- Job: in a carton gripper, lead vacuum from one port to fourteen suction cups, and seal the gap between two flat plates
- Plates: 264 x 104 mm with 12 mm corners, held 2.5 mm apart by six steel spacers 10 mm across. Datum: their centre
- Spacers at (±120, 0) and (±44, ±20)
- Cup holes, 9.7 mm: seven at y = 38 and seven at y = -38, every 36 mm from x = -108
- Port, 9.7 mm: at (-62, 8)
- Access holes, 12 mm, pass through everything at (±17.7, ±17.7)
- Vacuum up to 0.8 bar; air flow up to 60 l/min; each cup draws through a 1 mm hole
- The plates are laser cut and painted, not ground

One is needed per gripper, 3,000 a year. It should come off and go back on when the channels are cleaned.

If the seal itself forms the channels, both plates can stay flat and need no milling. Closed-cell foam suits them, as it follows a painted surface that is not quite even. I start with 4 mm sheet. The spacers stop it at 2.5 mm, so it is squeezed by more than a third whoever tightens the screws.

A steel-rule die cuts outline, holes and window in one stroke. The window is a lopsided H: one 12 mm channel along each row of cups, and a 12 mm link between them at x = -62, right under the port. Each channel has 12 x 2.5 = 30 mm² of section, against 5.5 mm² for the seven small holes that it feeds, so the far cups get nearly the same vacuum as the near ones.

What remains between channels, holes and edge does the sealing. The narrowest strip is 6.75 mm, beside the spacers. Their holes are half a millimetre wider than the spacers, so the foam does not ride up on them.

The model, in OpenSCAD:

```openscad
// Channel gasket. Closed-cell foam, drawn free and squeezed to 2.5 mm between the plates: its H-shaped window leads the vacuum from the ejector to both rows of cups.

$fn = 96;

TOOL_BOLTS = 25;
MANIFOLD = [264, 104];
MANIFOLD_CORNER = 12;
CHANNEL_FREE = 4;
STOP_D = 10;
ACCESS = 12;
CUP_PITCH = 36;
CUP_COUNT = 7;
CUP_ROWS = 76;
CHANNEL_WIDE = 12;
POSTS = [[-120, 0], [120, 0], [-44, -20], [-44, 20], [44, -20], [44, 20]];
EJECTOR_AT = [-62, 8];

function polar(r, a) = [r * cos(a), r * sin(a)];

function bolt_places(r, count) = [for (k = [0 : count - 1]) polar(r, (k + 0.5) * 360 / count)];

module manifold_outline() {
    difference() {
        offset(r = MANIFOLD_CORNER)
            offset(delta = -MANIFOLD_CORNER)
                square(MANIFOLD, center = true);
        for (p = bolt_places(TOOL_BOLTS, 4))  // the tool screws go in through here
            translate(p) circle(d = ACCESS);
    }
}

module slot(length, wide) {
    hull()
        for (x = [-length / 2, length / 2])
            translate([x, 0]) circle(d = wide);
}

linear_extrude(height = CHANNEL_FREE)
    difference() {
        manifold_outline();
        for (y = [-CUP_ROWS / 2, CUP_ROWS / 2])
            translate([0, y]) slot(CUP_PITCH * (CUP_COUNT - 1), CHANNEL_WIDE);
        translate([EJECTOR_AT[0], 0])
            square([CHANNEL_WIDE, CUP_ROWS], center = true);
        for (p = POSTS)
            translate(p) circle(r = STOP_D / 2 + 0.25);
    }
```
